Spray liquid reaches each nozzle of our drone through a carbon tube that hangs under a motor housing. This fitting carries the tube and feeds it. Take the underside of the housing's bosses as zero height and the tube's axis as centre.

The housing offers four M3 threads at (±10, ±11) mm. Washers are 7 mm across. The tube is 14 mm outside and 12 mm inside, bonded in, and its upper end lies 21 mm down. A bought hose fitting comes in level from the -x side. It has an M6 thread 6 mm long and a 10 mm hexagon that seals on a flat face.

Pressure is 3 bar in use, and 10 bar if a nozzle clogs. The liquid can be acid or salty and also wets the carbon, so no metal of yours may touch it. Four an aircraft, 2,000 a year.

Metal and carbon in one salty liquid make a galvanic cell, so the fitting is plastic. PA6-GF30 holds a small thread and moulds well at 2,000 a year. Strong acids attack nylon, so its life in acid spray must be tested.

A 3.5 mm flange bolts to the housing and closes the top of the liquid space. It is 37 mm across, which just carries the washers. The body below is 22 mm, so the washers clear it.

The tube enters a socket 25 mm deep, 14.2 mm wide at its floor and slightly wider at the mouth for draft. A 13 mm bore above leaves a ledge that stops the tube. At 10 bar the liquid pushes it out with 1 MPa x 154 mm² = 154 N. Over 1,100 mm² of glue that is 0.14 MPa.

The hose port sits 12 mm down, so its hexagon clears the flange. A flat pad gives it a sealing face, and the bore is flattened behind it to leave 5.5 mm for the thread. The port is drilled and tapped after moulding.

CAD program (CadQuery, mm):

```python
"""Drop fitting. Its flange is bolted under the pod; the liquid enters at its side and runs down the drop tube. It is of plastic, as no metal may share the liquid with the carbon."""

import math
import cadquery as cq

GLUE = 0.1
DROP_SCREWS = [(x, y) for x in (-10, 10) for y in (-11, 11)]
DROP_D = 14
FITTING_D = 22
FITTING_L = 46
FITTING_SOCKET = 25
FITTING_PORT = 12
FLANGE_D = 37
FLANGE_T = 3.5
FITTING_DRAFT, FITTING_BORE, PORT_W, PORT_L = 0.6, 13, 13, 5.5


def sin(a):
    return math.sin(math.radians(a))


def cos(a):
    return math.cos(math.radians(a))


def tan(a):
    return math.tan(math.radians(a))


def post(d, z0, z1, draft):
    """An upright pin of diameter d at z0, which narrows toward z1 by its draft."""
    length = abs(z1 - z0)
    cone = cq.Solid.makeCone(d / 2, d / 2 - length * tan(draft), length, cq.Vector(0, 0, z0), cq.Vector(0, 0, z1 - z0))
    return cq.Workplane(obj=cone)


FITTING_FLAT, SOCKET_FLOOR = FITTING_D / 2 + 0.3, FITTING_SOCKET - FITTING_L
PORT = cq.Plane(
    origin=((FITTING_PORT - FLANGE_T) * tan(FITTING_DRAFT) - FITTING_FLAT, 0, -FITTING_PORT),
    xDir=(0, 1, 0),
    normal=(-cos(FITTING_DRAFT), 0, -sin(FITTING_DRAFT)),
)


def drop_fitting_moulding():
    fitting = (
        post(FLANGE_D, 0, -FLANGE_T, draft=1)
        .union(post(FITTING_D, -FLANGE_T, -FITTING_L, draft=FITTING_DRAFT))
        .faces("<Z")
        .edges()
        .chamfer(1.2)
    )
    # the hose fitting seals on it
    pad = (
        cq.Workplane(cq.Plane(origin=(-FITTING_FLAT / 2, 0, -FLANGE_T), xDir=(1, 0, 0), normal=(0, 0, -1)))
        .placeSketch(cq.Sketch().rect(FITTING_FLAT, PORT_W).vertices().fillet(1))
        .extrude(FITTING_PORT + PORT_W / 2 - FLANGE_T, taper=FITTING_DRAFT)
    )
    flat = PORT_L - FITTING_FLAT
    flat_top = flat + (-SOCKET_FLOOR - FLANGE_T) * tan(FITTING_DRAFT)
    socket = post(FITTING_BORE, SOCKET_FLOOR, -FLANGE_T, draft=FITTING_DRAFT).intersect(
        cq.Workplane("XZ")
        .polyline([(flat, SOCKET_FLOOR), (FITTING_D, SOCKET_FLOOR), (FITTING_D, -FLANGE_T), (flat_top, -FLANGE_T)])
        .close()
        .extrude(FITTING_D, both=True)
    )
    return (
        fitting.union(pad)
        .cut(socket)
        .cut(post(DROP_D + 2 * GLUE, SOCKET_FLOOR, -FITTING_L, draft=-FITTING_DRAFT))
        .faces(">Z")
        .workplane(origin=(0, 0, 0))
        .pushPoints(DROP_SCREWS)
        .hole(3.4)
    )


port = cq.Workplane(PORT).workplane(offset=1).circle(6 / 2).extrude(-(PORT_L + 3))

result = drop_fitting_moulding().cut(port)
```
